A coil that takes 240 W in bursts needs a guard round its front and sides. The guard should also lead magnetic flux back round the outside of the coil, and let heat out.

Datum: the coil's axis on the support plate's top, y to the back.

- The coil has a radius of 145 mm. Spacers beside it reach to radius 160 mm in front, and to x = ±160 mm as far back as y = 140.
- A lid lies at 133 mm above the plate and reaches 166 mm out. It is screwed to the spacers, and the guard is welded to it from inside.
- The plate's front edge is at y = -168.
- A lift carriage passes behind at y = 170. The coil's leads come in from the back.

The guard carries no load beyond its own weight and the lid's. It is seen through a window and wiped with ethanol. Quantity: 150 a year.

Flux needs iron, so this is 2 mm DC01 steel, powder coated. It is slotted in the flat and then rolled.

The front is a half circle of 164 mm outside radius, and flat sides run back from it to y = 158. Inside, that leaves 2 mm to the spacers; behind, 12 mm to the lift carriage. The back stays open for the leads. The height is 133 mm, from plate to lid.

For heat there are seven rows of slots, 6 mm wide at 18.5 mm pitch, in two columns. Each slot spans 35° and is about 106 mm long with its round ends. A solid strip about 40 mm wide stays between the columns at the front, and 12.5 mm of steel between rows. These keep the sheet stiff while it is rolled. The flux runs up and down the sheet, across the slots, so the steel between rows is no path for it. It has the front strip and the plain sheet beyond the columns, together about 617 mm of the 828 mm round the guard. How much flux the slotted part carries is still to be measured.

The model, in OpenSCAD:

```openscad
// Shroud. The origin is on the coil's axis, level with the machine's foot;
// the support plate's top is at z = 275.

$fn = 96;

SHEET = 2;
PLATE = 10;  // thickness of the support plate
AXIS = [128, 140];  // the coil's axis in the machine's x and y, as is SHROUD_BACK in y
SHELF_Z = 265;
SHELF = SHELF_Z + PLATE;
SHROUD_R = 164;
SHROUD_BACK = 298;
LID_Z = 408;
SLOTS = 7;
SLOT_PITCH = 18.5;
SLOT_W = 6;
SLOT_ANGLES = [8, 43];
eps = 0.1;

back = SHROUD_BACK - AXIS[1];

function polar(r, angle) = r * [cos(angle), sin(angle)];

function row(count, pitch, middle = 0) =
    [for (k = [0 : count - 1]) middle + (k - (count - 1) / 2) * pitch];

// A half round front with straight sides that run back to y.
module outline(r, y) {
    polygon(concat(
        [for (a = [180 : 360]) polar(r, a)],
        [[r, y], [-r, y]]
    ));
}

// A wedge from the axis out through the sheet, with round ends.
module slot(side) {
    hull()
        for (a = SLOT_ANGLES)
            rotate([0, 0, 270 + side * a])
                rotate([0, 90, 0])
                    cylinder(d = SLOT_W, h = 1.1 * SHROUD_R);
}

difference() {
    translate([0, 0, SHELF])
        linear_extrude(LID_Z - SHELF)
            difference() {
                outline(SHROUD_R, back);
                outline(SHROUD_R - SHEET, back + eps);
            }
    for (z = row(SLOTS, SLOT_PITCH, (SHELF + LID_Z) / 2), side = [-1, 1])
        translate([0, 0, z])
            slot(side);
}
```
